Inside a tubular pressure housing, bore 158.75 mm, we need a carrier for the electronics of an underwater rover. It fixes to the inner face of one end cap, which has two M5 threads 35 mm below the tube's axis and 32 mm apart, and there are 724 mm from that face to the far end. Fifteen leads come through the cap and need room to fan out.

It holds one board of 130 x 110 mm, four of 100 x 90 mm and a fibre-optic unit of 76 x 57 x 20 mm with M3 threads at 66 x 47 mm. The housing's tube comes in three lengths, which are slid on over all this and screwed together, and the whole is lifted by crane. At its depth of 6,000 m the tube's bore shrinks by 0.6 mm. It stays dry; two a year.

All the boards fit in one row, so a single sheet 680 mm long and 145 mm wide does the job. I have it laser-cut from 1.9 mm 5052-H32, which takes a bend of its own thickness without cracking.

The sheet lies 16 mm below the tube's axis, which leaves the taller room above for boards and leads. Its long edges turn down by 14 mm. They stiffen it, and their tips stand 78.5 mm from the axis in a bore of 79.4 mm radius, so the tray rests in the tube and can't shift sideways. The bends can put the tips 0.2 mm further out, and the bore's radius shrinks by 0.3 mm at depth, which leaves 0.4 mm of the gap of 0.9 mm. Edges of 16 mm would have a gap of only 0.13 mm, 0.4 mm less than bends and depth take.

For the first 96 mm the sheet narrows to a 56 mm neck, and the leads pass on both sides. The neck ends in a 30 mm tab, bent down, with two holes for the cap's screws. Twenty 4.2 mm holes take pressed-in standoffs for the five boards. The fibre unit hangs underneath, below the largest board, on four M3 screws.

A tongue at the far end, 40 mm wide and bent up to 91 mm above the sheet, holds the tray down. Without it, the far end could rise 50 mm in the tube when the housing is jolted or rolled over, as the neck is limber. The tongue's corners end 1.8 mm short of the bore, and the edges' tips can sink 2.3 mm before they rest, so the far end has 4 mm of play up and down. The tongue stands just past the sheet's end, clear of the last board, and brings the tray to 686 mm of the 724 mm there are.

The neck is so limber that the far end sags some 60 mm under 0.8 kg of tray, bare boards and fibre unit until the tube is on. The tube is therefore put on with the tray standing upright on its cap.

The model, in build123d:

```python
"""Board tray. Its top lies on z = 0, 16 mm below the tube's axis, and the cap's inner face on x = 0; the lips slide in the tube's bore, the tongue keeps the far end down, and the tab is screwed to the cap."""

from build123d import *

TRAY_LONG, TRAY_WIDE, TRAY_T, TRAY_DROP, TRAY_LIP = 680, 145, 1.9, 16, 14
NECK_LONG = 96
NECK_WIDE = 56
TAB_LONG = 30
TAB_SCREW_Y = 16
TAB_SCREW_DROP = 35
TONGUE_WIDE, TONGUE_HIGH, TONGUE_OUT = 40, 91, 6  # its corners end 1.8 mm short of the bore; its outer face stands TONGUE_OUT past the sheet's end
STANDOFF_HOLE = 4.2
BOARD_INSET = 5
CONTROL_BOARD, CONTROL_X = (130, 110), 168
DRIVE_BOARD, DRIVE_X = (100, 90), (294, 404, 514, 624)
MUX_HOLES = (66, 47)
CLEARANCE = {3: 3.2, 4: 4.5, 5: 5.5, 6: 6.6, 8: 9, 10: 11, 12: 13}
DOWN = (Align.CENTER, Align.CENTER, Align.MAX)


def drilled(d, depth):
    Cylinder(d / 2, depth, align=DOWN, mode=Mode.SUBTRACT)


def corners_of(long, wide):
    return [(a * long / 2, b * wide / 2) for a in (-1, 1) for b in (-1, 1)]


def angle_section(plane, start, corner, high, t, bend):
    """Sheet that runs along the plane's x from start, and turns toward the plane's y (downward here, but upward for the tongue) with its outside at corner."""
    with BuildSketch(plane, mode=Mode.PRIVATE) as section:
        Polygon((start, 0), (corner, 0), (corner, high), (corner - t, high), (corner - t, t), (start, t), align=None)
        for x, y, radius in ((corner, 0, bend + t), (corner - t, t, bend)):
            fillet(section.vertices().sort_by_distance((x, y, 0))[0], radius)
    return section.sketch


TAB_HOLES = [(TAB_SCREW_DROP, s * TAB_SCREW_Y) for s in (-1, 1)]


def board_holes(size, x=0):
    return [(x + a, b) for a, b in corners_of(size[0] - 2 * BOARD_INSET, size[1] - 2 * BOARD_INSET)]


STANDOFFS = board_holes(CONTROL_BOARD, CONTROL_X) + [hole for x in DRIVE_X for hole in board_holes(DRIVE_BOARD, x)]
MUX_SCREWS = [(CONTROL_X + x, y) for x, y in corners_of(*MUX_HOLES)]

with BuildPart() as tray:
    for s in (-1, 1):
        extrude(angle_section(Plane(((NECK_LONG + TRAY_LONG) / 2, 0, 0), (0, s, 0), (-s, 0, 0)), 0, TRAY_WIDE / 2, TRAY_LIP, TRAY_T, TRAY_T), amount=(TRAY_LONG - NECK_LONG) / 2, both=True)
    extrude(angle_section(Plane((0, 0, 0), (-1, 0, 0), (0, -1, 0)), -NECK_LONG, 0, TAB_LONG, TRAY_T, TRAY_T), amount=NECK_WIDE / 2, both=True)
    extrude(angle_section(Plane((0, 0, -TRAY_T), (1, 0, 0), (0, -1, 0)), TRAY_LONG, TRAY_LONG + TONGUE_OUT, TRAY_T + TONGUE_HIGH, TRAY_T, TRAY_T), amount=TONGUE_WIDE / 2, both=True)
    with Locations(*STANDOFFS):
        drilled(STANDOFF_HOLE, TRAY_T)
    with Locations(*MUX_SCREWS):
        drilled(CLEARANCE[3], TRAY_T)
    with Locations(*[Pos(0, y, TRAY_DROP - down) * Rot(0, -90, 0) for down, y in TAB_HOLES]):
        drilled(CLEARANCE[5], TRAY_T)

result = tray.part
```
